Above the line by which whole totes leave, a camera looks down on them from a portal. Please design the portal's crosspiece, 24 a year.

Datum: the middle of the crosspiece, x across the line, y along it. The two legs are 60 mm square steel tubes with a 3 mm wall, centred at x = ±338. Their tops are cut at 45°, long side outward, and the outer corners reach 30 mm above the datum. The joints are welded and should be closed, with no caps to fit.

The camera bar weighs 0.42 kg and hangs against the underside, at z = -30. Two M5 screws come up through it at x = ±130, y = 14. They must be removable from below, with no access from above.

There is no other working load. The portal is coated after welding and stands indoors.

The legs settle the section: a closed mitre needs the same 60 x 3 mm square tube. The camera's 4 N doesn't strain it at all.

The tube is S235, sawn at 45° at both ends. It measures 736 mm along the top and 616 along the underside. The mitres close the corners by themselves, so no caps are needed, and the weld runs round one plain joint on each side.

The camera's screws need threads in a wall only 3 mm thick and closed behind. Two 7 mm holes in the underside take M5 rivet nuts, set from below. The holes also let air out of the tube while it is welded.

Sawing and drilling are all the work there is. A bent tube would save the two mitres, but it would need a large corner radius and lose width over the line.

The model, in FreeCAD:

```python
"""Portal beam."""

import FreeCAD as App
import Part
from FreeCAD import Vector

X = Vector(1, 0, 0)
Y = Vector(0, 1, 0)
Z = Vector(0, 0, 1)


def pair(half, middle=0):
    return (middle - half, middle + half)


RIVET_NUT = {4: (6, 11, 6), 5: (7, 13, 8), 6: (9, 16, 9)}  # hole, length, thread
PORTAL_W = 736
PORTAL_TUBE = 60
PORTAL_WALL = 3
PORTAL_R = 4
CAMERA_Y = 14
CAMERA_SCREWS = pair(130)


def rounded_bar(size, r, length):
    """A square bar along x, centred on the origin, with its long edges rounded."""
    bar = Part.makeBox(length, size, size, Vector(-length / 2, -size / 2, -size / 2))
    long_edges = [e for e in bar.Edges if e.BoundBox.XLength > length / 2]
    return bar.makeFillet(r, long_edges)


def square_tube(size, wall, r, length):
    outer = rounded_bar(size, r, length)
    inner = rounded_bar(size - 2 * wall, r - wall, length + 2)
    return outer.cut(inner)


PORTAL_X = (PORTAL_W - PORTAL_TUBE) / 2


def make_portal_beam():
    beam = square_tube(PORTAL_TUBE, PORTAL_WALL, PORTAL_R + 1, PORTAL_W + 2)

    # 45 degree mitres, the long side on top
    h = PORTAL_TUBE / 2 + 1
    outline = Part.makePolygon([
        Vector(-PORTAL_X + h, -h, -h),
        Vector(PORTAL_X - h, -h, -h),
        Vector(PORTAL_X + h, -h, h),
        Vector(-PORTAL_X - h, -h, h),
        Vector(-PORTAL_X + h, -h, -h),
    ])
    beam = beam.common(Part.Face(outline).extrude(Y * (2 * h)))

    holes = [
        Part.makeCylinder(RIVET_NUT[5][0] / 2, PORTAL_WALL, Vector(x, CAMERA_Y, -PORTAL_TUBE / 2), Z)
        for x in CAMERA_SCREWS
    ]
    return beam.cut(holes)


result = make_portal_beam()
Part.show(result)
```
